- A motor shaft's angle is read by a chip behind it. This gear holds the magnet for that chip and drives a second, slower magnet gear.
- Zero is the shoulder at the root of the shaft's tail.
- Tail: 3 mm across, 3 mm long, with a flat 1 mm from the axis.
- Magnet: 6 mm across, 1.5 mm thick, on the axis. The chip's face is at 6.2 mm and wants a gap of about 0.9 mm.
- Second gear: 27 teeth, module 0.4, 20°, teeth thinned by 0.075 mm, 10.2 mm away, between 2.4 and 5.3 mm. It must make 8 turns for 9 of the shaft.
- A fixed wall with a 7.4 mm hole ends at 1.8 mm.
- Up to 3,870 rpm, no useful torque, dry.
- The two readings tell shaft turns apart by steps of 40°.
- 20,000 a year.

Eight turns for nine with a 27-tooth partner means 24 teeth. They carry almost nothing and run dry, so the gear is moulded in PA6 with its magnet pocket and shaft hole formed in the tool.

- A 5.2 mm hub passes the wall's hole with 1.1 mm all round. The teeth begin at 2.4 mm, 0.6 mm clear of the wall.
- The gear ends at 5.3 mm. The magnet sits flush there, which gives the chip its 0.9 mm.
- The pocket is 6.12 mm, with room for glue, and leaves 1.2 mm of plastic to the tooth roots.
- The hole is D-shaped and 0.12 mm over the tail. The flat keys the gear; glue holds it.
- The teeth are thinned by 0.075 mm like their partner's, so moulding scatter can't jam them. The 0.15 mm of play is 0.15 / 5.4 = 1.6° at the second gear, small beside the 40° step.

The model, in build123d:

```python
"""Sensor pinion."""

from math import acos, cos, degrees, pi, radians, sin, tan
from build123d import *

LEAD_IN = 0.3
MODULE, PRESSURE_ANGLE = 0.4, 20
TAIL_Z = 31.5
TAIL_D = 3
TAIL_FLAT = 1
PINION_TEETH = 24
SENSOR_BACKLASH = 0.15
SENSOR_MAGNET_D, SENSOR_MAGNET_T = 6, 1.5  # 90 mT at the rotor's sensor
SENSOR_HUB_D, SENSOR_TEETH_Z, SENSOR_GEAR_END_Z, MOULDED_GLUE_GAP = 5.2, 33.9, 36.8, 0.12


def polar(radius, angle):
    return radius * cos(radians(angle)), radius * sin(radians(angle))


def spaced(count, first=0):
    return [first + k * 360 / count for k in range(count)]


def involute(angle):
    return tan(angle) - angle


def rims(part, *circles):
    """The round edges about Z at each (diameter, z)."""
    return [edge for edge in part.edges().filter_by(GeomType.CIRCLE) for d, z in circles
            if abs(2 * edge.radius - d) < 1e-3 and (edge.arc_center - Vector(0, 0, z)).length < 1e-3]


def gear_outline(teeth, shift=0.0, thinning=0.0, tip_d=None, root_d=None):
    """Involute spur teeth with one tooth on +X; the roots are full arcs unless root_d is given."""
    alpha = radians(PRESSURE_ANGLE)
    base = MODULE * teeth / 2 * cos(alpha)
    tip = (tip_d or MODULE * (teeth + 2 + 2 * shift)) / 2
    root = (root_d or MODULE * (teeth - 2.5 + 2 * shift)) / 2
    foot = root if root_d else max(base, root + 0.25 * MODULE)

    def half_angle(r):
        at = acos(min(1, base / r))
        return degrees((pi / 2 + 2 * shift * tan(alpha) - thinning / MODULE) / teeth + involute(alpha) - involute(at))

    radii = [foot + (tip - foot) * f for f in ((0, 0.5, 1) if root_d else (0, 0.1, 0.3, 0.65, 1))]
    step = 360 / teeth
    points = [*[polar(r, -half_angle(r)) for r in radii], (tip, 0), *[polar(r, half_angle(r)) for r in reversed(radii)],
              polar(root, step / 2), polar(foot, step - half_angle(foot))]
    with BuildLine() as tooth:
        for k in range(0, len(points) - 1, 2):
            ThreePointArc(*points[k:k + 3])
    with BuildSketch() as outline:
        make_face([edge.rotate(Axis.Z, a) for a in spaced(teeth) for edge in tooth.edges()])
    return outline.sketch


def d_outline(diameter, flat):
    """A circle with a flat on +X."""
    with BuildSketch() as outline:
        Circle(diameter / 2)
        with Locations((flat, 0)):
            Rectangle(diameter, diameter, align=(Align.MIN, Align.CENTER), mode=Mode.SUBTRACT)
    return outline.sketch


teeth, top, pocket = SENSOR_TEETH_Z - TAIL_Z, SENSOR_GEAR_END_Z - TAIL_Z, SENSOR_MAGNET_D + MOULDED_GLUE_GAP
with BuildPart() as pinion:
    extrude(Pos(0, 0, teeth) * gear_outline(PINION_TEETH, thinning=SENSOR_BACKLASH / 2), top - teeth)
    with BuildSketch(Plane.XY.offset(teeth)):
        Circle(SENSOR_HUB_D / 2)
    extrude(amount=-teeth, taper=1)
    extrude(d_outline(TAIL_D + MOULDED_GLUE_GAP, TAIL_FLAT + MOULDED_GLUE_GAP / 2), top, mode=Mode.SUBTRACT)
    with Locations((0, 0, top)):
        Hole(pocket / 2, SENSOR_MAGNET_T)
    chamfer(rims(pinion, (pocket, top)), LEAD_IN)

result = pinion.part
```
